We need 20,000 a year of a soft pad that keeps a knee sleeve centred on the kneecap and spreads the load round it. An air cushion outside the cloth pushes in with about 40 N, and the kneecap, some 45 mm across, must not take that on its middle. The pad lies on the inside of the cloth, centred 150 mm above the sleeve's lower edge. The cloth's inside radius there is 48.5 mm, falling to 45 mm at a height of 90 mm and growing to 51 mm at 200 mm. A thin fabric covers the pad on the skin side and has to run off its edges without a step. It bends with the knee and gets sweaty and washed.

A ring keeps the load off the middle of the kneecap. I make it 72 mm outside and 36 mm inside, measured up the leg, with its crest on a 54 mm circle. Above and below, the crest therefore bears just outside a 45 mm kneecap, and the inner slope cradles the bone's rim and centres the sleeve. At the sides the curve round the leg brings the crest in to 44 mm across, so there it bears on the rim itself, still well clear of the middle.

Soft silicone suits skin, sweat and washing, and it bends with the knee. It is pressed in a shut mould, with the back already curved to the cloth, so the ring doesn't try to flatten and lift at its sides.

The section is a low dome: 5.5 mm at the crest, 3.4 mm nearer each edge and 1 mm at the edges themselves. The thin edges let the covering fabric run off smoothly, and 1 mm is still thick enough to mould and handle. Over roughly 3,000 mm² of ring, 40 N averages 13 kPa.

The part in build123d (millimetres):

```python
"""Gel ring."""

import math
from bisect import bisect
from build123d import *

LENGTH = 316
CUFF_Z = 301
BAND_TOP = 57
LEG = [(0, 44), (BAND_TOP, 44), (90, 47), (150, 50.5), (200, 53), (260, 57.5), (CUFF_Z, 59), (LENGTH, 59)]  # z, outer radius
KNEE_Z = 150
KNIT = 2
GEL = [(36, 1), (33.5, 3.4), (30.5, 5), (27, 5.5), (23.5, 5), (20.5, 3.4), (18, 1)]  # kneecap ring: radius, thickness
RING_POINTS = 56


def radius(z):
    """The sleeve's outer radius: a smooth curve through LEG that never overshoots."""
    z = min(max(z, 0), LENGTH - 1e-9)
    rates = [(b[1] - a[1]) / (b[0] - a[0]) for a, b in zip(LEG, LEG[1:])]
    slopes = [0, *(2 * p * q / (p + q) if p * q > 0 else 0 for p, q in zip(rates, rates[1:])), 0]
    k = bisect([row[0] for row in LEG], z) - 1
    (z0, r0), (z1, r1) = LEG[k], LEG[k + 1]
    t, h = (z - z0) / (z1 - z0), z1 - z0
    return (1 + 2 * t) * (1 - t) ** 2 * r0 + t * (1 - t) ** 2 * h * slopes[k] + t * t * (3 - 2 * t) * r1 + t * t * (t - 1) * h * slopes[k + 1]


def spot(u, z, h=0):
    """The point h above the sleeve at (u, z)."""
    turn, r = u / radius(z), radius(z) + h
    return Vector(r * math.sin(turn), -r * math.cos(turn), z)


def skinned(bands, caps=()):
    """The solid whose faces are lofted through each band of contours; caps are flat contours to close."""
    loop = lambda points: Wire([Edge.make_spline(points, periodic=True, parameters=list(range(len(points) + 1)))])
    faces = [face for band in bands for face in Shell.make_loft([loop(c) for c in band]).faces()]
    return Solid(Shell(faces + [Face(loop(c)) for c in caps])).fix()


def knee_ring(r, h):
    """A circle of radius r about the kneecap, h above the sleeve."""
    turns = [2 * math.pi * k / RING_POINTS for k in range(RING_POINTS)]
    return [spot(r * math.cos(t), KNEE_Z + r * math.sin(t), h) for t in turns]


def gel_faces():
    """The gel ring's face on the knit, and its face on the knee."""
    return [[knee_ring(r, -KNIT) for r, _ in GEL]], [[knee_ring(r, -KNIT - t) for r, t in GEL]]


(back,), (belly,) = gel_faces()
with BuildPart() as ring:
    add(skinned([back, belly, [back[0], belly[0]], [back[-1], belly[-1]]]))

result = ring.part
```
